Ground coffee leaves a grinder under a hood and must fall into a filter basket further forward; this part guides it, 60,000 a year. From the burrs' axis and the hood's lower edge: the hood reaches from 33 to 112 mm forward, 42 mm wide outside and 37 × 74 mm inside, with an 18 mm wide port at its rear, which is open below from 25.5 mm forward; the motor, of 26 mm radius about the same axis, ends level with the hood's lower edge; two screw ears, 25.5 mm either side, stand 75 mm forward and 12 mm up. The basket, of 58.4 mm bore with a 70 mm rim, slides in level from the front and rests 92 mm forward with its rim 74.3 mm down. On the way, a deck between 48 and 51 mm down leaves a slot 40 mm wide, from 52 to 112 mm forward. A hand on the basket's handle tips the rear of the rim up with about 25 N, and the part must hold it down.

Grounds cling to ledges and shallow slopes, so the shape comes first: a funnel with 2 mm walls, 1.7 mm at the sloping rear, injection-moulded in ABS.

It runs from 42 × 79 mm under the hood to 36 × 36 mm at the outlet, 71 mm lower. The rear wall moves 41 mm forward on the way, which leaves it about 30° from the vertical. At the top the funnel is 38 × 75 mm inside, a little wider than the hood, so its rim catches no coffee. Behind it a flat floor closes the port from below, and some grounds will stay on its 8 to 10 mm.

This floor's rear edge is hollowed to a radius of 26.2 mm about the burrs' axis. It clears the motor by 0.2 mm, and reaches back to 23.5 mm forward at both sides, where it lies under the housing. A straight edge 26.2 mm forward would leave a slit up to 0.7 mm wide beside the motor's round one, through which grounds fall into the machine. At the middle the port still opens over the 0.2 mm gap, and fine grounds sift through as long as the port's rear edge is straight. So the housing's designer is asked to round that edge out forward, to a radius of 26.6 mm about the same axis; it then covers the gap and 0.4 mm of the floor. The outlet is 32 mm wide inside, well within the basket, and ends 3.3 mm above its rim.

A rib on the rear wall, 2.8 mm thick at its top and 1.95 mm at its foot, reaches 2.6 mm below the outlet. It stands 0.7 mm over the resting rim and stops it when the handle is pressed. A ramp in front leads the rim under it.

Two posts rise 12 mm to the ears and take tapping screws.

The part in CadQuery (millimetres):

```python
"""Chute. z = 0 is its rim, under the hood."""

import cadquery as cq

WALL = 2.5
DRAFT = 0.6
BOSS = 7.5
PILOT = 2.8


def pair(x, y):
    return [(-x, y), (x, y)]


DECK_Z = 238
HEAD_Y = 118
HOPPER_Y = 210
GRINDER_Z = 289
THROW = HOPPER_Y - HEAD_Y  # from the burrs to the basket
BURR_Z = 12
HOOD_W, HOOD_START, HOOD_END, PORT_W = 42, -33, -112, 18
CHUTE_END, CHUTE_SCREWS = DECK_Z - 20 - GRINDER_Z, pair(25.5, -75)


def rounded(w, l, r):
    return cq.Sketch().rect(w, l).vertices().fillet(r)


def funnel(wall):
    """The chute's outline, drawn in by wall, from the hood down to the basket."""
    top = rounded(HOOD_W - 2 * wall, HOOD_START - HOOD_END - 2 * wall, 8 - wall)
    end = rounded(36 - 2 * wall, 36 - 2 * wall, 14 - wall)
    return (
        cq.Workplane("XY")
        .placeSketch(
            top.moved(cq.Location((0, (HOOD_END + HOOD_START) / 2, 0))),
            end.moved(cq.Location((0, -THROW, CHUTE_END))),
        )
        .loft(ruled=True)
    )


# rib under which the basket's rim bears; it stands 0.7 over the resting rim, with a ramp in front
rib = (
    cq.Workplane("back", origin=(0, 28 - THROW, -33))
    .rect(2.8, 22)
    .extrude(-33 - (CHUTE_END - 2.6), taper=DRAFT)
)
ramp = (
    cq.Workplane("YZ")
    .polyline([(16 - THROW, CHUTE_END), (26 - THROW, CHUTE_END - 2.7), (16 - THROW, CHUTE_END - 2.7)])
    .close()
    .extrude(2, both=True)
)

# floor of the port; its rear edge is hollowed, and clears the motor's radius of 26 by 0.2
floor = (
    cq.Workplane("back", origin=(0, HOOD_START + 1.6, 0))
    .rect(PORT_W + 2 * WALL, 16.8)
    .extrude(2, taper=DRAFT)
    .cut(cq.Workplane("XY").circle(26.2).extrude(3, both=True))
)

flange = (
    cq.Workplane("back", origin=(0, CHUTE_SCREWS[0][1], 0))
    .placeSketch(rounded(60, 9, 4))
    .extrude(WALL, taper=DRAFT)
)

bosses = cq.Workplane("XY").pushPoints(CHUTE_SCREWS).circle(BOSS / 2).extrude(BURR_Z, taper=DRAFT)

# Cored holes for the tapping screws.
pilots = (
    cq.Workplane("back", origin=(0, 0, BURR_Z))
    .pushPoints(CHUTE_SCREWS)
    .circle(PILOT / 2)
    .extrude(BURR_Z, taper=DRAFT)
)

result = (
    funnel(0)
    .union(rib)
    .cut(ramp)
    .union(floor)
    .union(flange)
    .cut(funnel(2))
    .union(bosses)
    .cut(pilots)
)
```
